Two gate discs must stop exactly on the bore's axis while the plate that drives them runs on for another 8 mm. This part sits between the discs, stops them and later picks them up again. Heights are from the bore's axis, valve shut.

- The driving plate is stainless, 10 mm thick. It has a 112 mm square opening round the axis and a vertical guide slot 26 mm wide, which ends at +79 mm and is open below.
- A fixed stop, 30 × 10 mm, has its top at −104 mm.
- Two 8 mm locating pins for the discs are held at +42 and −42 mm.
- A 32 mm spring cup passes through the centre.
- The discs close in to 12.4 mm apart.

On closing, up to 2.4 kN goes down through the part to the stop. On opening, the driving plate must lift it after 8 mm. Ultra-high vacuum, no lubricant.

The part slides dry in a stainless slot, where steel on steel would gall. It is therefore phosphor bronze, milled from a laser-cut blank.

A tongue 25.8 mm wide runs in the 26 mm slot. Its foot is at −104 mm, on the stop, and its head at +77 mm, 2 mm short of the slot's end. At 10 mm it is as thick as the driving plate, so the closing discs clear it by 1.2 mm a side.

Round the centre it widens to a 50 mm hub with a 34 mm hole, which clears the cup by 1 mm and leaves 8 mm of wall. At the lower pin hole 17.8 × 10 mm remain even without the wider part there: 2,400/178 = 13 MPa.

Two shoulders, 56 mm wide overall, have their undersides at −48 mm. The opening's lower edge is at −56 mm, so it meets them after 8 mm and lifts the pack.

CAD program (OpenSCAD, mm):

```openscad
// Positioning plate.

$fn = 96;

BOTTOM = -120;
WALL = 4;
STOP_H = 12;
OVERRUN = 8;
DOWEL = 8;
DOWELS = [[0, -42], [0, 42]];
OPENING = 112;
GUIDE_TOP = 79;
TONGUE_W = 26;
TONGUE_T = 10;
TONGUE_PLAY = 0.2;
HUB_D = 50;
SHOULDER = [56, 10];
CUP_D = 32;
FILLET = 4.5;
eps = 0.1;

// Rectangle centred in x, standing on y = 0
module north_rect(size) {
    translate([-size[0] / 2, 0]) square(size);
}

// Rounds all corners, inner and outer
module round_corners(r) {
    offset(r = r) offset(delta = -r)
        offset(r = -r) offset(delta = r)
            children();
}

module tongue_outline() {
    foot = BOTTOM + WALL + STOP_H;
    head = GUIDE_TOP - 2;
    round_corners(FILLET) {
        translate([0, foot])
            north_rect([TONGUE_W - TONGUE_PLAY, head - foot]);
        circle(d = HUB_D);
        translate([0, OVERRUN - OPENING / 2])  // the driver lifts the pack by these shoulders
            north_rect(SHOULDER);
    }
}

module plate() {
    difference() {
        linear_extrude(TONGUE_T, center = true) tongue_outline();
        cylinder(r = CUP_D / 2 + 1, h = TONGUE_T + 2 * eps, center = true);
        for (p = DOWELS)
            translate(p) cylinder(d = DOWEL, h = TONGUE_T + 2 * eps, center = true);
    }
}

plate();
```
